Under a trolley's plywood deck, three lengthwise beams fill the bay between two cross members: one on the centreline and one on each side rail's ledge.

- The cross members' facing sides are 762 mm apart. They are steel box sections 19 mm high with rounded edges, and the new beams are welded between them.
- The board rests on cross members and beams alike, so all tops must be level. The side rails' ledges are level with the cross members' undersides.
- The middle beam is the worst loaded, with 1.94 N/mm along its whole length. It has no support from below.
- One design should serve all three places.
- The frame is coated after welding and used indoors.
- Quantity: 6,000 a year.

The middle beam decides the section. Taken as simply supported, it sees 1.94 x 762² / 8 = 141 N m. The height is fixed at 19 mm by ledge and board, so I take a steel box section 38 mm wide with a 2 mm wall. Its modulus is 1,190 mm³, or about 1,090 at the vent hole, which gives about 130 MPa against a yield of 355 MPa. The sag at full load is about 3.6 mm.

Each piece is sawn square to 761.7 mm, which leaves 0.15 mm at each end to drop it in between the cross members. The cross members' rounded edges leave a groove across the top, where a bead can be laid and dressed flush for the board.

Welding closes both ends, so a 4 mm hole in the underside vents the hollow. Where a ledge covers the hole, it vents through the gaps between the stitch welds. The powder coat goes on with the rest of the frame.

The model, in FreeCAD:

```python
"""Stringer."""

import FreeCAD as App
import Part
from FreeCAD import Vector

FIT_UP = 0.15  # weld gap beside a member that drops in between others
BOX_W, BOX_H, BOX_T, BOX_R = 38, 19, 2, 4  # 1 1/2 x 3/4 inch box section, which brings the deck level with the rails
CROSS_X = 400  # cross members lie under the deck screws
STRINGER_L = 2 * CROSS_X - BOX_W - 2 * FIT_UP
VENT_D = 4  # vents a hollow that welds close


def rounded_bar(length, width, height, radius):
    bar = Part.makeBox(length, width, height, Vector(-length / 2, -width / 2, -height / 2))
    long_edges = [e for e in bar.Edges if abs(e.tangentAt(e.FirstParameter).x) > 0.99]
    return bar.makeFillet(radius, long_edges)


def box_section(length):
    outer = rounded_bar(length, BOX_W, BOX_H, BOX_R)
    inner = rounded_bar(length, BOX_W - 2 * BOX_T, BOX_H - 2 * BOX_T, BOX_R - BOX_T)
    return outer.cut(inner)


vent = Part.makeCylinder(VENT_D / 2, BOX_H, Vector(0, 0, 0), Vector(0, 0, -1))
stringer = box_section(STRINGER_L).cut(vent)

result = stringer
Part.show(result)
```
